- The job: hang a vacuum gripper's body from the changer plate on a robot's wrist, past a plastic cover that may carry no load.
- Datum: wrist axis; heights above the cup lips.
- Below: four posts at (±34, ±48.5), tops at 76, M4 threads. Those at (34, 48.5) and (-34, -48.5) have spigots 6.95 across, 3 high. The body's cast wall stands 6 mm from each post's axis, up to 78.
- Above: changer plate at 103.5. M5 x 12 screws, entering 9 mm, at (±17.5, 15.3) and (±17.7, -17.7); 3 mm dowels at (0, 15) and (10, -6).
- The cover's deck, 2.4 thick, rests at 100.1. Its inside falls to 95.5 at radius 43 and 90 over the posts.
- A control board hangs with its top at 90.1, M3 at (±11, ±25). The pump below reaches 82.
- An 8 mm way for leads at (-17, 0) and a 3 mm breather at (19.5, -0.5) stay open.
- Load 245 N, centred. 2,000 a year.

Four posts far out and a bolt pattern near the axis suggest a spider: a 3 mm disc, 61 mm across, with four legs that curve down under the dome. Each leg is 11 to 12 mm wide and ends in a 6 mm foot.

With disc and feet at two levels and posts on both sides, milling would waste most of a block. I cast it in A380, parted along its underside, and machine only the faces and holes.

The screw bosses rise through the cover to 103.5, so metal meets metal and the cover stays out of the load path. They also reach down to 94, which gives the M5 threads 9.5 mm. Two shorter bosses hold the dowels.

Two feet are reamed to 7 mm for the spigots, 3.5 mm deep. The foot then bears on the post's shoulder, and 2.5 mm remain under the screw head.

A fully rounded foot would pass the body's wall with only 0.25 mm, and two cast surfaces can vary by more than that. So each foot is hollowed 0.5 mm deep on the side toward the wall, along the wall's own curve; that makes the gap 0.75 mm and leaves 1.7 mm of metal beside the reamed hole.

Four posts under the disc carry the board, clear of the pump.

The part in FreeCAD (millimetres):

```python
"""Carrier."""

import FreeCAD as App
import Part
from FreeCAD import Vector
from math import atan2, cos, degrees, hypot, radians, sin, sqrt, tan

z_ring = 102.5
coarse = {2: 0.4, 3: 0.5, 4: 0.7, 5: 0.8, 6: 1}


def four(x, y):
    return [(x, y), (-x, y), (-x, -y), (x, -y)]


def polar(r, angle):
    return r * cos(radians(angle)), r * sin(radians(angle))


dowel_d = 3
carrier_spots = four(34, 48.5)
z_carrier_posts = 76
wall_axes, wall_r, wall_gap = [(0, 91.25), (0, -91.25)], 48.58, 0.75  # beside the feet, the inside of the body's wall curves round these axes
pilot_spots = carrier_spots[::2]
pilot_d = 7
pilot_h = 3
stock = 0.4  # left on the castings
cover_wall = 2.4
deck_play = 0.3
z_carrier = z_ring - cover_wall
front_bolts = [polar(25, a) for a in (225, 315)]
bolt_spots = [(17.5, 15.3), (-17.5, 15.3), *front_bolts]  # the rear screws' heads pass a rod in the changer plate
z_changer = 103.5
locating_spots = [(0, 15), (10, -6)]
bolt_boss_d, dowel_boss_d = 9, 7
lead_way_d = 8
breather_spot = (19.5, -0.5)
breather_d = 3
carrier_r, carrier_reach, carrier_t, leg_w, foot_t, bolt_boss_h = 30.5, 70, 3, 12, 6, 9.5
leg_top = [(33, 98.5), (43, 94.5), (50.5, 87), (53, z_carrier_posts + foot_t)]
leg_under = [(24, z_carrier - carrier_t), (33, 93), (41, 90.5), (46, 84.3), (48.5, z_carrier_posts)]
board_t = 1.6
z_board = 88.5
board_spots = four(11, 25)
supply_spot = (-17, 0)
deck_holes = [(supply_spot, lead_way_d), (breather_spot, breather_d)]
UP, DOWN = Vector(0, 0, 1), Vector(0, 0, -1)


def line(a, b):
    return Part.LineSegment(a, b).toShape()


def arc(a, b, c):
    return Part.Arc(a, b, c).toShape()


def section(points, blends=()):
    """A closed outline; blends are (corner index, radius)."""
    radii = dict(blends)
    corners = [Vector(x, 0, z) for x, z in points]
    path = []
    for i, p in enumerate(corners):
        if i not in radii:
            path.append((p,))
            continue
        r = radii[i]
        back = (corners[i - 1] - p).normalize()
        ahead = (corners[(i + 1) % len(corners)] - p).normalize()
        half = back.getAngle(ahead) / 2
        middle = (back + ahead).normalize()
        path.append((p + back * (r / tan(half)), p + middle * (r / sin(half) - r), p + ahead * (r / tan(half))))
    edges = []
    for here, following in zip(path, path[1:] + path[:1]):
        if len(here) == 3:
            edges.append(arc(*here))
        edges.append(line(here[-1], following[0]))
    return Part.Face(Part.Wire(edges))


def turned(profile):
    return profile.revolve(Vector(0, 0, 0), UP, 360)


def tapped(at, size, tap_depth, depth):
    r = round(size - coarse[size], 1) / 2
    point = r / tan(radians(140 / 2))
    hole = turned(section([(0, 0), (size / 2, 0), (size / 2, tap_depth), (r, tap_depth), (r, depth), (0, depth + point)]))
    return hole.translated(Vector(*at))


def dowel_hole(at, d, end):
    """Reamed to the height end, where the post's spigot ends, and drilled a little further."""
    return Part.makeCylinder(d / 2, abs(end - at[2]) + 0.5, Vector(*at), UP)


def post(spots, root, end, d, draft):
    """Round posts or pockets from height root to height end, d across at their end and drafted toward their root."""
    high = abs(end - root)
    along = UP if end > root else DOWN
    return [Part.makeCone(d / 2 + high * tan(radians(draft)), d / 2, high, Vector(x, y, root), along) for x, y in spots]


carrier_holes = {
    "bolts": [Part.makeCylinder(5 / 2, bolt_boss_h, Vector(x, y, z_changer), DOWN) for x, y in bolt_spots],
    "dowels": [Part.makeCylinder((dowel_d - 0.02) / 2, z_changer - z_carrier + carrier_t, Vector(x, y, z_changer), DOWN) for x, y in locating_spots],
    "board": [tapped((x, y, z_board + board_t), 3, 5.5, 6.5) for x, y in board_spots],
    "feet": [Part.makeCylinder(4.5 / 2, foot_t, Vector(x, y, z_carrier_posts), UP) for x, y in carrier_spots],
    "pilots": [dowel_hole((x, y, z_carrier_posts), pilot_d, z_carrier_posts + pilot_h) for x, y in pilot_spots],
}


def carrier_plan(z, more):
    r = carrier_r + more
    w = (leg_w - 1) / 2 + more
    blend = 4 - more
    # centre of the blend between the disc and a leg, in the leg's frame
    v = w + blend
    u = sqrt((r + blend) ** 2 - v ** 2)
    centre = Vector(u, v, 0)
    on_disc = centre * (r / (r + blend))
    halfway = centre + (Vector(0, -1, 0) - centre * (1 / (r + blend))).normalize() * blend
    legs = []
    for x, y in carrier_spots:
        end = hypot(x, y) - 1
        turn = App.Rotation(UP, degrees(atan2(y, x)))
        outline = [
            Vector(on_disc.x, -on_disc.y, 0),
            Vector(halfway.x, -halfway.y, 0),
            Vector(u, -w, 0),
            Vector(end, -w, 0),
            Vector(end + w, 0, 0),
            Vector(end, w, 0),
            Vector(u, w, 0),
            halfway,
            on_disc,
        ]
        legs.append([turn.multVec(p) for p in outline])
    edges = []
    for p, following in zip(legs, legs[1:] + legs[:1]):
        edges += [arc(*p[0:3]), line(p[2], p[3]), arc(*p[3:6]), line(p[5], p[6]), arc(*p[6:9])]
        edges.append(arc(p[8], (p[8] + following[0]).normalize() * r, following[0]))
    return Part.Wire(edges).translated(Vector(0, 0, z))


def carrier_underside():
    return [(0, z_carrier - carrier_t), *leg_under, (carrier_reach, z_carrier_posts)]


def make_carrier():
    carrier = turned(section([*carrier_underside(), (carrier_reach, z_carrier_posts + foot_t), *leg_top[::-1], (carrier_r - 1, z_carrier), (0, z_carrier)], blends=[(3, 6), (4, 6), (8, 1), (9, 8), (10, 8)]))
    carrier = carrier.common(Part.makeLoft([carrier_plan(z_carrier_posts - 1, 0.6), carrier_plan(z_carrier + 1, 0)], True, True))
    carrier = carrier.cut(post(wall_axes, z_carrier_posts + foot_t + 1, z_carrier_posts - stock, 2 * (wall_r + wall_gap), 1))  # hollows the feet, so that they clear the wall
    carrier = carrier.multiFuse([
        *post(bolt_spots, z_carrier - 1, z_changer, bolt_boss_d, 2),
        *post(bolt_spots, z_carrier - 1, z_changer - bolt_boss_h, bolt_boss_d, 2),
        *post(locating_spots, z_carrier, z_changer, dowel_boss_d, 2),
        *post(board_spots, z_carrier - carrier_t, z_board + board_t, 6, 3),
    ]).removeSplitter()
    for spot, d in deck_holes:
        carrier = carrier.cut(post([spot], z_carrier, z_carrier - carrier_t, d + 2 * deck_play, 3))
    for holes in carrier_holes.values():
        carrier = carrier.cut(holes)
    return carrier.removeSplitter()


result = make_carrier()
Part.show(result)
```
